We need the lid of a mains supply module that slides in a bay 40.6 high. Dimensions in mm: x from the centreline, y back from the front face, z up from the underside.
- It closes a steel tray with outer wall faces at x ±39.45, wall tops at z 38 and a rear face at y 260.
- Between y 15.5 and 30.2 the tray's left wall steps out to x -40.25, with its top at z 26.5.
- The tray's rear wall is 38.3 high beside the fan; behind the fan, as far as x 0, it rises to z 39.7.
- Threaded M3 holes in the tray, all at z 32.5: left y 54 and 188, right y 100 and 245, rear x 7.
- One more M3 hole at x 29, y 22, in a tongue with its top at z 39.2.
- A panel flange laps over the right side back to y 84, with its inner face at x 40.25.
- A contact strip on top ends at y 16.5.
- A fan fills the full height from x -40.25 to -0.25 and y 231 to 259.
- At the right front a latch spring, up to z 36 and back to y 69, must swing inward freely.
- Guide ribs on the tray reach up to z 18.8.
- 100,000 a year.

Between the tray's wall at 39.45 and the flange at 40.25 there is exactly 0.8, so the cover is 0.8 galvanised DX51D, folded in a progressive die with its outside at 40.25.

The skirts come down to z 27, which covers the screws and stays above the guide ribs and 0.5 above the step in the left wall. Ahead of y 76 the right skirt stops at z 36.5, 0.5 above the latch spring. The top starts at y 17.3, just behind the contact strip.

Over the fan the sheet is cut away from y 230.7, because the fan already uses the full height. That leaves the left rear without a skirt, so a lip 35.7 wide folds down over the rear wall beside the fan and takes its own screw. The edge of the cut and the lip stands at x 0.3, which is 0.3 clear of the raised part of the rear wall. At x 0 it would have no clearance there, and the cover could catch on the wall and stay up to 0.5 too high.

The six screws must not stand out in the bay. Their holes are 4.7, countersunk to 5.7. That is only 0.5 deep, so they need thin-headed screws.

The part in CadQuery (millimetres):

```python
"""Cover."""

import cadquery as cq

WIDTH, HEIGHT, LENGTH = 82.5, 40, 260  # it slides in a bay of 83 x 40.6
SHEET = 1
COVER_T = 0.8
COVER_R = 0.8
HALF = WIDTH / 2
CASE_X = HALF - SHEET  # outside of the cover, inside of the panel's flanges
COVER_Y = 17.3
SKIRT_Z, SHORT_SKIRT_Z, SKIRT_Y = 27, 36.5, 76
FAN_DEPTH = 28
FAN_Y = LENGTH - SHEET - FAN_DEPTH
NOTCH_X, NOTCH_Y = 0.3, FAN_Y - 0.3  # the cover is cut away for the fan and clears the raised rear wall, which ends at x 0
BACKING_X, REAR_SCREW = 36, (7, 32.5)  # the cover's rear lip is screwed to the rear wall beside the fan
COVER_END = LENGTH - COVER_R
TOP_SCREW = (29, 22)
SKIRT_SCREWS = [(-1, 54, 32.5), (-1, 188, 32.5), (1, 100, 32.5), (1, 245, 32.5)]
CSK_D = 5.7
CSK_HOLE = 4.7


cover = (
    cq.Workplane("XY", origin=(0, COVER_Y, SKIRT_Z))
    .box(2 * CASE_X, COVER_END - COVER_Y, HEIGHT - SKIRT_Z, centered=(True, False, False))
    .edges("|Y and >Z")
    .fillet(COVER_R + COVER_T)
    .faces("<Z or <Y or >Y")
    .shell(-COVER_T)
)

rear_lip = (
    cq.Workplane("XY", origin=(NOTCH_X, COVER_END - 1, SKIRT_Z))
    .box(BACKING_X - NOTCH_X, LENGTH + COVER_T - COVER_END + 1, HEIGHT - SKIRT_Z, centered=False)
    .edges(">Y and >Z")
    .fillet(COVER_R + COVER_T)
    .faces("<Z or <Y or <X or >X")
    .shell(-COVER_T)
)

# over the fan
fan_notch = cq.Workplane("XY", origin=(-HALF, NOTCH_Y, 0)).box(
    NOTCH_X + HALF, LENGTH - NOTCH_Y, HEIGHT, centered=False
)

# room for the latch leaf
latch_room = cq.Workplane("XY").box(HALF, SKIRT_Y, SHORT_SKIRT_Z, centered=False)

cover = cover.union(rear_lip).cut(fan_notch).cut(latch_room)

# countersunk screw holes: top, both skirts, rear lip
cover = (
    cover.copyWorkplane(cq.Workplane("XY", origin=(0, 0, HEIGHT)))
    .pushPoints([TOP_SCREW])
    .cskHole(CSK_HOLE, CSK_D, 90, depth=COVER_T)
    .copyWorkplane(cq.Workplane("ZY", origin=(-CASE_X, 0, 0)))
    .pushPoints([(z, y) for side, y, z in SKIRT_SCREWS if side < 0])
    .cskHole(CSK_HOLE, CSK_D, 90, depth=COVER_T)
    .copyWorkplane(cq.Workplane("YZ", origin=(CASE_X, 0, 0)))
    .pushPoints([(y, z) for side, y, z in SKIRT_SCREWS if side > 0])
    .cskHole(CSK_HOLE, CSK_D, 90, depth=COVER_T)
    .copyWorkplane(cq.Workplane("ZX", origin=(0, LENGTH + COVER_T, 0)))
    .pushPoints([(REAR_SCREW[1], REAR_SCREW[0])])
    .cskHole(CSK_HOLE, CSK_D, 90, depth=COVER_T)
)

result = cover
```
